Stacked to 27 mm, these sheets form the five-slot rotor core of a two-pole motor; 10.8 million are needed a year. The core turns at about 20,000 rpm inside magnets of 15 mm inner radius that cover 130 degrees each and send 0.39 mWb through it, and it is pressed on a 5.1 mm knurled shaft. Each slot takes 52 wires of 0.56 mm and 0.25 mm paper, wound in from outside, and its mouth must hold a fan key against flying outward; the key is 2.9 mm wide at 13.1 mm radius and narrows by 15 degrees a side out to 14.25 mm.

The field in the core alternates at 20,000 / 60 = 333 Hz, so the core is made of 0.5 mm sheets with an insulating coat. DC01 strip is cheap and carries high flux, though it loses more than silicon steel. A progressive die stamps it.

The 14.5 mm radius leaves a 0.5 mm air gap. The teeth are 4.4 mm wide: a tooth pitch of 72 degrees gathers 0.39 × 72 / 130 = 0.216 mWb, which over 4.4 by 27 mm is 1.8 T. At 3.5 mm it would be 2.3 T, beyond what the steel carries.

That leaves 49 mm² a slot for 12.8 mm² of copper, loose enough for a flyer winder. The mouth narrows from 3 to about 2.3 mm, so it passes the wire and traps the key. Five half-sheared pegs, 1.5 mm across and 0.25 mm high, lock each sheet to the next. The 5 mm bore grips the knurl.

The model, in CadQuery:

```python
"""Lamination."""

from math import cos, radians, sin, tan
import cadquery as cq

SLOTS = 5
SHEET_T = 0.5
CORE_R = 14.5
CORE_HOLE = 5
LOCK_D, LOCK_H, LOCK_R = 1.5, 0.25, 9.5  # half-sheared pegs interlock the stack
PITCH = 360 / SLOTS
TOOTH_W, TOOTH_FROM, TOOTH_TO, SLOT_CORNER = 4.4, 5.8, 12.3, 1.2
MOUTH_R, MOUTH_W, MOUTH_FLARE = 13.1, 3, 15  # the mouths narrow outward, and so hold the fan's keys


def polar(r, angle):
    return r * cos(radians(angle)), r * sin(radians(angle))


def flank(along):
    """A point on the side of the tooth that bounds the slot on x."""
    return tuple(a + b for a, b in zip(polar(along, PITCH / 2), polar(TOOTH_W / 2, PITCH / 2 - 90)))


def mouth(depth):
    """One side of a slot's mouth, from the slot outward."""
    return [(MOUTH_R + x, MOUTH_W / 2 - x * tan(radians(MOUTH_FLARE))) for x in (0, depth)]


def mirrored(side):
    return [(x, -y) for x, y in side] + side[::-1]


# One slot with its mouth, rounded at the four corners of the winding room
slot = (
    cq.Workplane("XY")
    .polyline(mirrored([flank(TOOTH_FROM), flank(TOOTH_TO)] + mouth(2)))
    .close()
    .extrude(SHEET_T)
    .edges("|Z")
    .filter(lambda e: e.Center().x < MOUTH_R - 0.5)
    .fillet(SLOT_CORNER)
)

sheet = cq.Workplane("XY").circle(CORE_R).circle(CORE_HOLE / 2).extrude(SHEET_T)
for i in range(SLOTS):
    sheet = sheet.cut(slot.rotate((0, 0, 0), (0, 0, 1), i * PITCH))

locks = (
    cq.Workplane("XY")
    .polarArray(LOCK_R, PITCH / 2, 360, SLOTS)
    .circle(LOCK_D / 2)
    .extrude(LOCK_H)
)

result = sheet.union(locks.translate((0, 0, SHEET_T))).cut(locks)
```
